The camera mast of our robot folds forward on a turntable. This part is the turntable's body and holds the lift servo.

Datum: pan axis at the top of the pan hub, X forward, Y left.

- Hub: four M3 screws from above, on a 14 mm circle.
- Hood: a well 69 mm across with its floor at Z -5; a fixed ring 47 mm across up to Z -1.5 keeps water from the bearing.
- Lift axis: along Y at X 7, Z 14.
- Servo: case 40 x 20 x 38 mm, top face at Y 19.5, tail backward, M3 lugs. A separate plate, screwed on from above, holds its tail down.
- Fork: 22 mm wide, arms from Y ±25 to ±27. The servo drives the left arm; the right turns on a flanged bush 5 mm long, fixed by an M3 screw.

The fork moves from upright to 90 degrees forward and must meet a stop 4 degrees past each end, against 2 N m. The servo's lead needs a tie point. Splashes reach it. 100 a year.

Walls, stops, slots and a skirt in one small body suit sintered PA12, which needs no supports under them.

The body stays within a 33 mm radius, so it turns in the well with 1.5 mm to spare. Below it hangs a skirt, 3.5 mm deep, that laps outside the hood's ring and sheds water there.

The servo lies on a 4 mm floor. Two screws hold its front lug. The rear lug drops into an open slot, and two inserts in the wall behind take the plate that keeps it down. A 4 mm cheek on the right carries the bush on the lift axis.

The upright stop meets the fork's edge 18 mm above the axis. At 2 N m that is 111 N, so the stop slopes back into the rear wall as a gusset. Two rests carry the folded fork at up to 12 mm from the axis, 167 N in all. The tie bar for the lead stands on the right cheek.

CAD program (CadQuery, mm):

```python
"""Servo cradle."""

from math import cos, radians, tan
import cadquery as cq

SIDES = (1, -1)  # left, right
M3_CLEAR = 3.4
M3_SINK = 6.8
INSERT_D = 4
GAP = 0.3
AXLE_X = 120
SHEET_T = 2
UPSTAND_R = 23.5
SERVO_NOSE = 10
SERVO_TAIL = 30
SERVO_W = 20
SERVO_H = 38
LUG_L = 7
LUG_TOP = 8.5
LUG_UNDER = 11
SERVO_HOLES = [(x, s * 5) for x in (SERVO_NOSE + 4, -SERVO_TAIL - 4) for s in SIDES]
HORN_TOP = 5.5
HORN_PCD = 14
PAN_X = AXLE_X
CRADLE_Z = 148
CRADLE_SKIRT_R = 26.5
CRADLE_SKIRT = 3.5
LIFT_X = 127
LIFT_Z = 162
CRADLE_R, CHEEK_Y, CLAMP_X, CLAMP_SCREW_Y = 33, 22.8, -27, (-8, 2)
FORK_W = 22
FORK_HALF = 27
STOP_PAST, STOP_HIGH, REST_ALONG = 4, 18, 12  # the fork meets the cradle so many degrees past each end of the lift, so far from its pivot
LIFT_SERVO_Y = FORK_HALF - SHEET_T - HORN_TOP
ANCHOR_D, ANCHOR_L, ANCHOR_POST, ANCHOR_RISE, CHEEK_TOP = 3.2, 8, 2, 3.1, 20
LIFT_ANCHOR = (-8, ANCHOR_D / 2 - CHEEK_Y, CHEEK_TOP + ANCHOR_RISE)


def block(x, y, z):
    """A box between two values on each axis."""
    return cq.Workplane("XY", origin=(min(x), min(y), min(z))).box(
        abs(x[1] - x[0]), abs(y[1] - y[0]), abs(z[1] - z[0]), centered=False
    )


def anchor(at):
    """A tie point along X; its posts run down to the face that carries it."""
    x, y, z = at
    bar = cq.Workplane("YZ", origin=(x - ANCHOR_L / 2, y, z)).circle(ANCHOR_D / 2).extrude(ANCHOR_L)
    posts = (
        cq.Workplane("XY", origin=(x, y, z - ANCHOR_RISE))
        .pushPoints([(end * (ANCHOR_L - ANCHOR_POST) / 2, 0) for end in SIDES])
        .rect(ANCHOR_POST, ANCHOR_D)
        .extrude(ANCHOR_RISE)
    )
    return bar.union(posts)


def across(profile, y0, y1):
    """A side profile, drawn in XZ, carried from y0 to y1."""
    return cq.Workplane("XZ", origin=(0, max(y0, y1), 0)).polyline(profile).close().extrude(abs(y1 - y0))


PIVOT_X, PIVOT_Z = LIFT_X - PAN_X, LIFT_Z - CRADLE_Z
CRADLE_TOP = PIVOT_Z + SERVO_W / 2

floor, tail, nose = PIVOT_Z - SERVO_W / 2, PIVOT_X - SERVO_TAIL - GAP, PIVOT_X + SERVO_NOSE + GAP
lug, bottom = LIFT_SERVO_Y - LUG_UNDER, LIFT_SERVO_Y - SERVO_H - GAP
edge = lambda reach: FORK_W / 2 / cos(radians(STOP_PAST)) + reach * tan(radians(STOP_PAST))
rest, stop, high = PIVOT_Z - edge(REST_ALONG), PIVOT_X - edge(STOP_HIGH), PIVOT_Z + STOP_HIGH

cradle = (
    block((-CRADLE_R, nose + 2), (-CHEEK_Y, LIFT_SERVO_Y), (0, floor))
    .union(block((nose, nose + LUG_L), (lug - 9, LIFT_SERVO_Y), (0, floor)))
    .union(block((-CRADLE_R, tail), (-CHEEK_Y, LIFT_SERVO_Y), (0, CRADLE_TOP)))
    .union(across([(tail, 0), (tail, CHEEK_TOP), (PIVOT_X + 5, CHEEK_TOP), (nose + 2, floor), (nose + 2, 0)], -CHEEK_Y, bottom))
    .union(anchor(LIFT_ANCHOR))
    .union(block((nose, nose + LUG_L), (lug - 9, lug), (0, CRADLE_TOP)))
    .cut(
        cq.Workplane("XY")
        .polyline([(PIVOT_X + 5, -CHEEK_Y), (nose + 2, -CHEEK_Y), (nose + 2, -4)])
        .close()
        .extrude(CRADLE_TOP)
    )
)

# turntable
cradle = cradle.union(
    cq.Workplane("XY", origin=(0, 0, -CRADLE_SKIRT)).circle(CRADLE_SKIRT_R).extrude(CRADLE_SKIRT + floor - 2)
)
for side in SIDES:  # rests of the folded fork
    cradle = cradle.union(
        block((PIVOT_X + 5, PIVOT_X + REST_ALONG), (side * (FORK_HALF - 10), side * (FORK_HALF + 0.5)), (-CRADLE_SKIRT, rest))
    )

# stop of the upright fork
cradle = (
    cradle.union(
        across(
            [(-CRADLE_R, 0), (stop, 0), (stop, high), (stop - 5, high), (-CRADLE_R, CRADLE_TOP - 8)],
            LIFT_SERVO_Y + GAP,
            FORK_HALF + 1,
        )
    )
    .union(block((-CRADLE_R, tail), (LIFT_SERVO_Y, FORK_HALF), (0, CRADLE_TOP - 8)))
    .union(block((-CRADLE_R, stop), (LIFT_SERVO_Y, FORK_HALF), (0, floor)))
    .intersect(cq.Workplane("XY", origin=(0, 0, -CRADLE_SKIRT)).circle(CRADLE_R).extrude(CRADLE_SKIRT + high))
)

# its skirt sheds water outside the hood's upstand
cradle = cradle.cut(cq.Workplane("XY").circle(UPSTAND_R + 1).extrude(-CRADLE_SKIRT))
# takes the servo's rear lug
cradle = cradle.cut(block((-CRADLE_R, tail), (lug, LIFT_SERVO_Y - LUG_TOP + GAP), (floor, CRADLE_TOP)))

cradle = (
    cradle.copyWorkplane(cq.Workplane("ZX", origin=(PIVOT_X, lug, PIVOT_Z)))
    .pushPoints([(z, x) for x, z in SERVO_HOLES[:2]])
    .hole(INSERT_D, 7.5)
    .copyWorkplane(cq.Workplane("XY", origin=(0, 0, CRADLE_TOP)))
    .pushPoints([(CLAMP_X, y) for y in CLAMP_SCREW_Y])
    .hole(INSERT_D, 7.5)
    .copyWorkplane(cq.Workplane("XZ", origin=(PIVOT_X, -CHEEK_Y, PIVOT_Z)))
    .pushPoints([(0, 0)])
    .hole(INSERT_D, CHEEK_Y + bottom)
    # countersinks of ISO 10642 M3 screws
    .copyWorkplane(cq.Workplane("XY", origin=(0, 0, floor)))
    .polarArray(HORN_PCD / 2, 0, 360, 4)
    .cskHole(M3_CLEAR, M3_SINK, 90, floor)
)

result = cradle
```
